- Guards a spinning laser scanner on top of a floor robot and reports when it strikes low furniture. Origin: scanner axis, heights from the floor, front −y.
- Scanner head: 62 mm in diameter, top at z 100.6. Its light leaves between z 87.2 and 96.8, all round.
- The cap rests on a deck at z 82.6 in a squared recess 84.6 mm wide, and slides 1.5 mm back. The recess runs back to y 43.8, and to y 51.8 over a width of 7.6 mm. Covers lie over it from z 84.2, with a squared opening 85 mm wide.
- Return spring: 4 mm in diameter, along y from 39.2 to 50, centre z 80.3; the cap pushes its front end.
- Four slots at (±30,±30), 4.9 mm wide, underside z 76; 2.2 mm washer-head screws come from below.
- A light barrier at (39,−5), gap 2.8 mm in x, z 73.8 to 76.6, must be broken by the slide.
- Load on top 200 N. Total height at most 115 mm.
- 200,000 a year, visible, white.

Light must pass all round, yet the roof has to carry 200 N. Three posts do it, 4.6, 7 and 7 mm wide, and they hide nearly 30° of the view. At their thinnest, 1.4 mm, a load in the middle gives 200/(1.4 x 18.6) = 8 MPa on average, and 11 MPa in the front post, which takes 72 N of it; over the front post alone it is 31 MPa plus bending, which is to be tested.

The slot runs from z 86.6 to 97.4, a little more than the beam needs. The roof is 4 mm thick, clears the head by 2.4 mm and ends at z 107. A 2 mm roof with a gap of 1.4 mm would not do: in PC-ABS (2300 MPa), 200 N on the middle bends it by about 2 mm if the rim holds its edge rigidly, and by 3 to 4 mm if the edge can tilt, so it would press on the spinning head. At 4 mm the plate stiffness is 14,300 N mm, and on the three posts alone, without the rim's help, the roof sags 0.067 x 200 x 37²/14,300 = 1.3 mm, against the gap of 2.4 mm. The price is time in the mould: 4 mm cools about four times as long as 2 mm. The gate sits on the roof's hidden underside, because the thin posts would freeze before a roof fed through them is packed.

Below, a broad ring slides on the deck. Its four legs pass through the slots and end 0.2 mm below them, so the screws' washers keep the cap down without clamping it. A tongue covers the spring, a small tab pushes it, and a flag 1.4 mm thick enters the light barrier.

The mould halves shut on each other across the scanning slot. The posts therefore lean 10° outside and 13° inside, and no slides are needed.

The part in CadQuery (millimetres):

```python
"""Turret cap."""

import math
import cadquery as cq

WALL = 2
THIN = 1.6
DRAFT = 0.6
PILOT = 1.8
HEIGHT = 107
ROOF = 4  # keeps clear of the spinning head under 200 N
DECK = 84
TURRET = 35.7
SLOT_Z = (86.6, 97.4)
RECESS = 42.5
RING_Z = 82.6
LEG_D = 4.4
LEG_Z = 75.8
TURRET_SEATS = (39.2, 50)
TURRET_SENSOR = (39, -5)
TURRET_SPRING = (4, 0.35, TURRET_SEATS[1] - TURRET_SEATS[0])  # outside, wire, fitted length
LIDAR_Z = 70


def sin(degrees):
    return math.sin(math.radians(degrees))


def cos(degrees):
    return math.cos(math.radians(degrees))


def polar(r, angle, start=(0, 0)):
    return (start[0] + r * cos(angle), start[1] + r * sin(angle))


CAP_LEGS = [polar(42.4, a) for a in (45, 135, 225, 315)]


def level(z):
    return cq.Workplane("XY", origin=(0, 0, z))


def squircle(half, z):
    """The turret's rounded square: four flat arcs and four tight ones."""
    corner, reach = 8.5, 25.5
    blend = math.degrees(math.atan2(corner, corner + reach))
    r = half + reach - math.hypot(corner, corner + reach)
    plan = level(z).moveTo(*polar(half + reach, -blend, (-reach, 0)))
    for turn in range(0, 360, 90):
        flat = polar(-reach, turn)
        tight = polar(corner * math.sqrt(2), turn + 45)
        plan = plan.threePointArc(
            polar(half + reach, turn, flat), polar(half + reach, turn + blend, flat)
        ).threePointArc(polar(r, turn + 45, tight), polar(r, turn + 90 - blend, tight))
    return plan.close()


def drawn(half, z0, z1, lean=DRAFT):
    """The squircle drawn from z0 to z1, its sides leaning in by the draft."""
    end = half - abs(z1 - z0) * math.tan(math.radians(lean))
    wires = [squircle(half, z0).val(), squircle(end, z1).val()]
    return cq.Workplane(obj=cq.Solid.makeLoft(wires, True))


def turret_ring():
    """The cap's foot, with a tongue that covers its spring."""
    tongue = TURRET_SEATS[1]
    return (
        squircle(RECESS - 0.5, RING_Z)
        .extrude(DECK - RING_Z)
        .union(level(RING_Z).center(0, tongue / 2).rect(7, tongue).extrude(DECK - RING_Z))
        .union(drawn(TURRET + 4.5, DECK, SLOT_Z[0], 30))
        .cut(drawn(TURRET + 1.5, SLOT_Z[0], RING_Z, -DRAFT))
    )


low, high = SLOT_Z

spokes = cq.Workplane("XY")
for a, w in ((-90, 4.6), (32, 7), (148, 7)):
    spoke = level(low).center(30, 0).rect(60, w).extrude(high - low)
    spokes = spokes.union(spoke.rotate((0, 0, 0), (0, 0, 1), a))
posts = (
    drawn(TURRET + 2.9, low, high, 10)
    .cut(drawn(TURRET + 1.5, low, high, 13))
    .intersect(spokes)
)

part = drawn(TURRET + 1, high, HEIGHT, 8.6).faces(">Z").edges().fillet(0.6)
part = part.cut(
    drawn(TURRET - 1, high, HEIGHT - ROOF, 8.6).faces(">Z").edges().fillet(WALL / 2)
)
part = part.union(posts).union(turret_ring())

# screw bosses, cored down to the ring
legs = level(LEG_Z).pushPoints(CAP_LEGS)
part = part.union(legs.circle(LEG_D / 2).extrude(RING_Z - LEG_Z, taper=-DRAFT))
pilots = level(LEG_Z).pushPoints(CAP_LEGS)
part = part.cut(pilots.circle(PILOT / 2).extrude(RING_Z - LEG_Z, taper=DRAFT))

part = part.union(
    level(RING_Z)
    .center(0, TURRET_SEATS[0] - THIN / 2)
    .rect(3.8, THIN)
    .extrude(-TURRET_SPRING[0], taper=DRAFT)
)  # the spring bears here

x, y = TURRET_SENSOR
part = part.union(
    level(RING_Z)
    .center(x, y - 2.5)
    .rect(1.4, 4)
    .extrude(LIDAR_Z + THIN + 3 - RING_Z, taper=DRAFT)
)

result = part
```
